- Task: outline and drilling of a small board that holds a reflective sensor over the floor. The circuit comes separately. Datum: its end screw, +x along the board; mm.
- It lies flat on a deck, with M3 screws at (0, 0) and (15, -11). The deck is open from x 1 to 25 and y -7.7 to 4.7.
- A second board of the same kind lies alongside, 20 away in y.
- The sensor hangs below, in the middle of the opening's width. Body 5.8 x 10.2; four leads, 2.54 x 5.5 apart; two clips 3.8 apart; a peg at (-2.45, -4.65) from its middle.
- On top: a trimmer with three leads, and a three-pin socket, pitch 2.54, whose plug leaves toward +x.
- Dry rooms; 10,000 a year.

The screws need ears, and two boards must fit at a 20 mm pitch. So the body is 27 x 19 mm, with one ear at its end, one on a side, and a notch in the opposite side. A neighbour's ear, 6 mm wide, lies in the 6.6 mm notch with 0.3 mm round it.

The material is 1.6 mm FR4, made several to a panel. Rows of 1 mm holes along both long edges let the boards be snapped apart.

The sensor's middle is at (6.6, -1.5), which centres it across the deck's opening with 1.1 mm at each end. Its clips get 2.5 mm holes and its peg a 1 mm hole, so it seats square and only one way round. The trimmer and the socket follow along the board. Their solder tails also fall inside the opening, so the board needs no spacers.

CAD program (CadQuery, mm):

```python
"""Line sensor board."""

import cadquery as cq

M3_HOLE = 3.2
PCB = 1.6
LINE_OFFSET = 1.5
GRID = 2.54
MODULE_START, MODULE_L, MODULE_W, EAR_R, NOTCH_R = 1.7, 27, 19, 3, 3.3
EAR, NOTCH = (15, -11), (15, 9)
BITE_D, BITE_PITCH, BITE_XS = 1, 1.6, (5.2, 25.2)  # where the board was broken from its panel
SOCKET_AT = (21.3, 0)
TRIMMER_AT, REFLEX_AT = (15.5, -2.7), (6.6, -LINE_OFFSET)
CLIP_PITCH = 3.8
CLIP_HOLE_D = 2.5
PEG_AT = (-2.45, -4.65)
PEG_HOLE_D = 1


def row(count, pitch):
    """Evenly spaced places about 0."""
    return [(k - (count - 1) / 2) * pitch for k in range(count)]


def grid(columns, rows, pitch_x=GRID, pitch_y=GRID):
    return [(x, y) for y in row(rows, pitch_y) for x in row(columns, pitch_x)]


def pair(x, y):
    """A place and its twin across the x axis."""
    return [(x, -y), (x, y)]


LEADS = {
    "socket": (grid(1, 3), 1),
    "trimmer": ([(1.3, -GRID), (-1.3, 0), (1.3, GRID)], 0.8), "reflex": (grid(2, 2, GRID, 5.5), 1),
}
LINE_PARTS = {"socket": SOCKET_AT, "trimmer": TRIMMER_AT, "reflex": REFLEX_AT}
MODULE_HOLES = [(0, 0), EAR]
REFLEX_HOLES = [(place, CLIP_HOLE_D) for place in grid(2, 1, CLIP_PITCH)] + [(PEG_AT, PEG_HOLE_D)]


def module_board():
    """The board's jigsaw shape: its side ear lies in its neighbour's notch."""
    bites = [place for x in BITE_XS for dx in row(3, BITE_PITCH) for place in pair(x + dx, MODULE_W / 2)]
    return (
        cq.Workplane("XY")
        .pushPoints([(MODULE_START + MODULE_L / 2, 0)]).rect(MODULE_L, MODULE_W).extrude(PCB)
        .pushPoints([(EAR_R, 0)]).slot2D(4 * EAR_R, 2 * EAR_R).extrude(PCB)
        .pushPoints([(EAR[0], EAR[1] + EAR_R)]).slot2D(4 * EAR_R, 2 * EAR_R, 90).extrude(PCB)
        .edges("|Z")
        .filter(lambda e: (abs(e.Center().x - MODULE_START) < 0.01 and abs(e.Center().y) < EAR_R + 0.01)
                or (abs(e.Center().y + MODULE_W / 2) < 0.01 and abs(e.Center().x - EAR[0]) < EAR_R + 0.01))
        .fillet(1)
        .pushPoints([(NOTCH[0], NOTCH[1] + NOTCH_R)]).slot2D(4 * NOTCH_R, 2 * NOTCH_R, 90).cutThruAll()
        .pushPoints(bites).circle(BITE_D / 2).cutThruAll()
    )


board = module_board().pushPoints(MODULE_HOLES).circle(M3_HOLE / 2).cutThruAll()

# The plated holes of the board's through-hole parts
for name, (x, y) in LINE_PARTS.items():
    places, d = LEADS[name]
    board = board.pushPoints([(x + dx, y + dy) for dx, dy in places]).circle(d / 2).cutThruAll()

for (dx, dy), d in REFLEX_HOLES:
    board = board.pushPoints([(REFLEX_AT[0] + dx, REFLEX_AT[1] + dy)]).circle(d / 2).cutThruAll()

result = board
```
